- Magnet body of a spring-applied holding brake in a motor's nose: it holds springs and coil, and draws the armature open.
- Datum: its seat in the nose, z = 0; the armature's face lies at z = 19.2 when shut and must move 0.2 mm.
- Nose: 82 mm bore, three M4 × 25 screws on radius 36 at 0, 120, 240°.
- A bearing boss 55 mm across reaches 1.2 mm past the seat. The shaft, 26 mm thick, turns inside.
- Coil: ring 44.2 to 61.8 mm, 13 mm long, 425 ampere-turns; leads leave outward at 195°.
- Six springs, 6 mm across, 58 N each at 14 mm long, on radius 36 at 30, 90, 150, 210, 270, 330°.
- Reaction plate: stands off the magnet's face on three spacers, 8 mm long and 6 mm across, with the armature (3.8 mm) and the friction disc (4 mm) in between. Three M3 screws run through the spacers, on radius 36 at 60, 180, 300°, reaching 4.2 mm in.
- 3,000 a year.

This piece is a magnet first, so it is mild steel, turned, the coil's groove included, with pockets and holes milled and the whole zinc plated. It is 19 mm long. The gap doesn't hang on that length: the spacers stand on the magnet's face, and 8 − 3.8 − 4 leaves 0.2 mm.

The coil's groove, 44 to 62 mm across and 13.5 mm deep, splits the face into two ring poles. The inner one, from the 29 mm bore to 44 mm, has 860 mm². To beat 6 × 58 = 348 N it needs about 0.81 T.

The same flux crosses the back behind the groove. A recess 57 mm across and 1.5 mm deep, which clears the bearing boss, leaves 4 mm of steel there. That still carries it at about 1.3 T.

Springs and screws share radius 36, in the wide outer pole. The pockets are 13.8 mm deep, so a 14 mm spring reaches the shut armature.

The outside is 81.94 mm, a close slide in the nose. A 5 mm slot leads the coil's wires out to the rim.

The model, in FreeCAD:

```python
"""Brake body."""

import math
import FreeCAD as App
import Part
from FreeCAD import Vector

LEAD_IN = 0.5
M4_CLEAR = 4.5
M3_CORE = 2.5
RIB_R = 36
BRAKE_SEAT_D = 82
BRAKE_L = 19
BRAKE_BORE = 29
BRAKE_PLAY = 0.06
BRAKE_RECESS_D, BRAKE_RECESS_L = 57, 1.5
BRAKE_COIL_ID, BRAKE_COIL_OD, BRAKE_COIL_L = 44, 62, 13.5
BRAKE_SCREW_ANGLES = (0, 120, 240)
SPACER_ANGLES = (60, 180, 300)
SPRING_ANGLES = (30, 90, 150, 210, 270, 330)
SPRING_L = 14
SPRING_POCKET_D = 6.5
AIR_GAP = 0.2  # spacer less armature and disc; spacers are sorted in steps of 0.02 and picked to suit, by feeler gauge on the bench
LEAD_ANGLE = 195
LEAD_SLOT_W = 5
LEAD_SLOT_DEPTH = 5

ORIGIN = Vector(0, 0, 0)
UP = Vector(0, 0, 1)
DOWN = Vector(0, 0, -1)


def tan(degrees):
    return math.tan(math.radians(degrees))


def polar(radius, degrees, z=0):
    return Vector(radius * math.cos(math.radians(degrees)), radius * math.sin(math.radians(degrees)), z)


def spots(radius, angles, z=0):
    """Places on a circle, each turned so that its x points outward."""
    return [App.Placement(polar(radius, a, z), App.Rotation(UP, a)) for a in angles]


def cut_at(shape, tool, places):
    """Cut a copy of the tool from the shape at each place."""
    return shape.cut([tool.transformed(p.toMatrix()) for p in places])


def section(*points):
    """Half section of a round piece, from (diameter, z) points."""
    corners = [Vector(d / 2, 0, z) for d, z in points]
    return Part.Face(Part.makePolygon(corners + corners[:1]))


def ring_section(bore, outside, z0, z1, edge=0):
    """Half section of a ring, its four edges broken."""
    if not edge:
        return section((bore, z0), (outside, z0), (outside, z1), (bore, z1))
    return section((bore, z0 + edge), (bore + 2 * edge, z0), (outside - 2 * edge, z0), (outside, z0 + edge),
                   (outside, z1 - edge), (outside - 2 * edge, z1), (bore + 2 * edge, z1), (bore, z1 - edge))


def tapped_section(d, core, thread, depth):
    """Half section of a blind tapped hole that goes down from z = 0, with the drill's point."""
    return section((0, 0), (d, 0), (d, -thread), (core, -thread), (core, -depth), (0, -depth - core / 2 * tan(20)))


SPRING_POCKET_L = SPRING_L - AIR_GAP
SPACER_HOLE = (6, 8)  # thread and drilled depth

body = ring_section(BRAKE_BORE, BRAKE_SEAT_D - BRAKE_PLAY, 0, BRAKE_L, LEAD_IN).revolve(ORIGIN, UP, 360)
body = body.cut(Part.makeCylinder(BRAKE_RECESS_D / 2, BRAKE_RECESS_L))
coil = ring_section(BRAKE_COIL_ID, BRAKE_COIL_OD, BRAKE_L - BRAKE_COIL_L, BRAKE_L).revolve(ORIGIN, UP, 360)
body = body.cut(coil)

screw_hole = Part.makeCylinder(M4_CLEAR / 2, BRAKE_L, ORIGIN, DOWN)
body = cut_at(body, screw_hole, spots(RIB_R, BRAKE_SCREW_ANGLES, BRAKE_L))

spring_pocket = Part.makeCylinder(SPRING_POCKET_D / 2, SPRING_POCKET_L, ORIGIN, DOWN)
body = cut_at(body, spring_pocket, spots(RIB_R, SPRING_ANGLES, BRAKE_L))

spacer_hole = tapped_section(3, M3_CORE, *SPACER_HOLE).revolve(ORIGIN, UP, 360)
body = cut_at(body, spacer_hole, spots(RIB_R, SPACER_ANGLES, BRAKE_L))

# way out for the coil's leads
lead_slot_l = BRAKE_SEAT_D - BRAKE_COIL_OD
lead_slot = Part.makeBox(lead_slot_l, LEAD_SLOT_W, LEAD_SLOT_DEPTH,
                         Vector(-lead_slot_l / 2, -LEAD_SLOT_W / 2, -LEAD_SLOT_DEPTH))
body = cut_at(body, lead_slot, spots(RIB_R, [LEAD_ANGLE], BRAKE_L))

result = body
Part.show(result)
```
